Please design the side post of a wheeled suit stand: two per stand, 4,000 a year, preferably one piece for left and right. Datum is the centre of its lower end; heights are from there.

**Below:** a foot 22 mm wide. Two 8 mm dowels rise 19 mm from it, 13 mm fore and aft of centre. A 4 mm wood screw comes up the centre line and enters 35 mm.

**Above:** a hanger arm, its underside sloping down outward at 34.5 degrees and crossing the centre line at 860 mm. Two vertical 8 mm dowels, 7 mm fore and aft of centre, reach 19 mm down from it.

**Inner face:** a stretcher centred at 354 mm, with two 6 mm dowels 4.5 mm above and below that height. A tray end 24 mm wide and 12 mm high, centred at 714 mm, with two 6 mm dowels 6 mm fore and aft. All four project 13 mm.

Loads are small: 100 N down, from a hand leaning right over the post, and 6.8 N fore and aft acting 1,020 mm up, at which the stand tips. Weight high up makes tipping worse.

At the foot the bending is 6.8 × 1,020 = 6,900 N mm, about 1.2 MPa in the section I end up with, so the joints set the size.

The lower dowels sit 13 mm out and need wood beyond them, so the post is 42 mm wide there, leaving 4 mm outside each hole. The upper pair is closer together, so the post tapers to 30 mm. The taper takes about a seventh off the weight of a straight 42 mm post, mostly from the top. A thickness of 22 mm leaves 7 mm either side of the 8 mm holes.

I make it in beech, grain lengthwise: sawn with its 34.5 degree mitre, tapered on the router, then drilled in a jig and lacquered. The end holes are 20 mm deep and the inner face holes 14 mm. At the tray these take 24% of the section. A 2.8 mm pilot hole, 37 mm deep, takes the screw. Everything is symmetrical fore and aft, so the same piece turned round fits the other side.

The part in FreeCAD (millimetres):

```python
"""Upright."""

import FreeCAD as App
import Part
from FreeCAD import Vector
from math import asin, cos, degrees, radians, sin, sqrt, tan

span = 300  # between the uprights, and between the feet
side_t = 22  # thickness of uprights and feet
side_x = (span + side_t) / 2
ease = 1.5  # radius on the edges
dowel_d = 8
dowel_holes = (17, 20)
cross_dowel_d = 6
cross_holes = (14, 18)
screw_l = 60
screw_pilot = 2.8
caster_h = 31
foot_h = 25
foot_top = caster_h + foot_h
foot_dowel_y = 13
stretcher_z = 410
rail_dowel_z = 4.5  # two dowels at each end, one above the other
tray_floor = 12
tray_z = 764
tray_dowel_y = 6
arch_z, arch_r, arm_r, joint_angle = 981, 180, 550, 24
arm_dowel_y = 7
upright_d, upright_top_d = 42, 30
arm_centre = Vector(
    (arch_r - arm_r) * sin(radians(joint_angle)),
    0,
    arch_z - arch_r + (arch_r - arm_r) * cos(radians(joint_angle)),
)
seat_angle = degrees(asin((side_x - arm_centre.x) / arm_r))
seat_z = arm_centre.z + sqrt(arm_r**2 - (side_t / 2 / cos(radians(seat_angle)))**2) * cos(radians(seat_angle))
upright_l = seat_z - foot_top
upright_tip = upright_l + side_t / 2 * tan(radians(seat_angle))


def drilled(at, along, d, depth):
    """The room that a 118 degree drill leaves, from outside the face to its point."""
    shank = Part.makeCylinder(d / 2, d + depth, at - along * d, along)
    point = Part.makeCone(d / 2, 0, d / 2 / tan(radians(59)), at + along * depth, along)
    return shank.fuse(point)


UP, DOWN = Vector(0, 0, 1), Vector(0, 0, -1)
slope_lead = dowel_d / 2  # a hole in a sloping face starts outside it
rail_dowels = [(0, s * rail_dowel_z) for s in (-1, 1)]  # as (y, z)
tray_dowels = [(s * tray_dowel_y, tray_floor / 2) for s in (-1, 1)]
upright_dowels = [(y, level + z - foot_top) for level, places in ((stretcher_z, rail_dowels), (tray_z, tray_dowels)) for y, z in places]
upright_face_holes = [(Vector(-side_t / 2, y, z), Vector(1, 0, 0), cross_dowel_d, cross_holes[0]) for y, z in upright_dowels]
upright_holes = [*[(Vector(0, s * foot_dowel_y, 0), UP, dowel_d, dowel_holes[1]) for s in (-1, 1)],
                 *[(Vector(0, s * arm_dowel_y, upright_l + slope_lead), DOWN, dowel_d, dowel_holes[1] + slope_lead) for s in (-1, 1)],
                 (Vector(0, 0, 0), UP, screw_pilot, screw_l - foot_h + 2)]

# the room above the sloping seat
seat_rise = side_t * tan(radians(seat_angle))
above_seat = Part.Face(Part.makePolygon([
    Vector(-side_t, -upright_d, upright_l + seat_rise),
    Vector(side_t, -upright_d, upright_l - seat_rise),
    Vector(side_t, -upright_d, upright_l + seat_rise),
    Vector(-side_t, -upright_d, upright_l + seat_rise),
])).extrude(Vector(0, 2 * upright_d, 0))

upright = Part.Face(Part.makePolygon([
    Vector(-side_t / 2, -upright_d / 2, 0),
    Vector(-side_t / 2, upright_d / 2, 0),
    Vector(-side_t / 2, upright_top_d / 2, upright_tip),
    Vector(-side_t / 2, -upright_top_d / 2, upright_tip),
    Vector(-side_t / 2, -upright_d / 2, 0),
])).extrude(Vector(side_t, 0, 0))
long_edges = [e for e in upright.Edges if e.BoundBox.ZLength > upright_l / 2]
upright = upright.makeFillet(ease, long_edges).cut(above_seat)
for hole in upright_holes + upright_face_holes:
    upright = upright.cut(drilled(*hole))

result = upright
Part.show(result)
```
